Design the floor, front and back of a cart's battery case. Separate side plates, three stiffening tubes under the floor and a lid are welded or screwed on.

- Contents: four sealed batteries side by side, each 172 x 485 x 240 mm and 44 kg, 6 mm apart, with 18 mm poles, cables and a hold-down bar above them.
- Room in the cart: 850 mm wide, 393 mm high, 600 mm deep, including the lid. On the ledges, two guides 12 mm high narrow it to 827 mm at the case's floor.
- It rests on two ledges whose inner edges are 600 mm apart. From the floor's centre, M10 bolts come up at ±380 mm across and ±200 mm along.
- Back: one panel socket for a 40.3 mm hole, 325 mm up, and at least 50 cm² of air inlet low down.
- Front: six louvred plugs for 44 mm holes.
- 40 a year.

Bending floor, front and back from one S235 sheet saves two long corner welds. Laser cutting makes every opening in the flat, and two bends of 5 mm inside radius finish it.

The case is 824 mm wide, 560 mm deep and 380 mm high. On each side it clears the guides at its floor by 1.5 mm, and the cart above them by 13 mm. The batteries take 706 mm of the width, which leaves room beside them for the hold-down's supports. Above them, some 136 mm holds poles, bar and cables.

Most of the 176 kg hangs between ledges 600 mm apart. A 4 mm floor alone would sag, but the tubes under it carry the load to the front and back walls, which act as beams 380 mm deep.

The air inlet is twelve slots of 60 x 8 mm in two rows, 56 cm² in all, centred 55 mm up. Slots keep fingers and large debris out. The front plugs sit in two rows of three, 200 mm apart. Four 11 mm holes in the floor take the bolts.

The part in CadQuery (millimetres):

```python
"""Battery case."""

import cadquery as cq

CASE_W, CASE_L, CASE_H, CASE_T, CASE_R = 824, 560, 380, 4, 5
VENT_HOLE = 44
VENT_PITCH = 200
VENT_Z = 198
AIR_SLOT, AIR_PITCH, AIR_SLOTS = (60, 8), 80, 6  # two rows low in the back wall and two in the lid, 56 cm2 in and out
INLET_Z = 55
INLET_PITCH = 24
CASE_BOLT_X = 380
CASE_BOLT_PITCH = 400
CASE_SOCKET_Z = 325
POWER_HOLE = 40.3
CLEAR = {3: 3.4, 5: 5.5, 6: 6.6, 8: 9, 10: 11, 12: 13.5, 16: 17.5}
FOOT = (True, True, False)


def trough(width, length, height, thickness, radius):
    """A sheet bent to a U; its walls stand across Y."""
    inside = (
        cq.Workplane("XY", origin=(0, 0, thickness))
        .box(width, length - 2 * thickness, height - thickness, centered=FOOT)
        .edges("|X and <Z")
        .fillet(radius)
    )
    return (
        cq.Workplane("XY")
        .box(width, length, height, centered=FOOT)
        .edges("|X and <Z")
        .fillet(radius + thickness)
        .cut(inside)
    )


vents = (
    cq.Workplane("XZ", origin=(0, 0, VENT_Z))
    .rarray(VENT_PITCH, VENT_PITCH, 3, 2)
    .circle(VENT_HOLE / 2)
    .extrude(CASE_L)
)
socket = cq.Workplane("XZ", origin=(0, 0, CASE_SOCKET_Z)).circle(POWER_HOLE / 2).extrude(-CASE_L)
inlets = (
    cq.Workplane("XZ", origin=(0, 0, INLET_Z))
    .rarray(AIR_PITCH, INLET_PITCH, AIR_SLOTS, 2)
    .slot2D(*AIR_SLOT)
    .extrude(-CASE_L)
)
bolts = (
    cq.Workplane("XY")
    .rarray(2 * CASE_BOLT_X, CASE_BOLT_PITCH, 2, 2)
    .circle(CLEAR[10] / 2)
    .extrude(CASE_T)
)

case = trough(CASE_W, CASE_L, CASE_H, CASE_T, CASE_R).cut(vents).cut(socket).cut(inlets).cut(bolts)

result = case
```
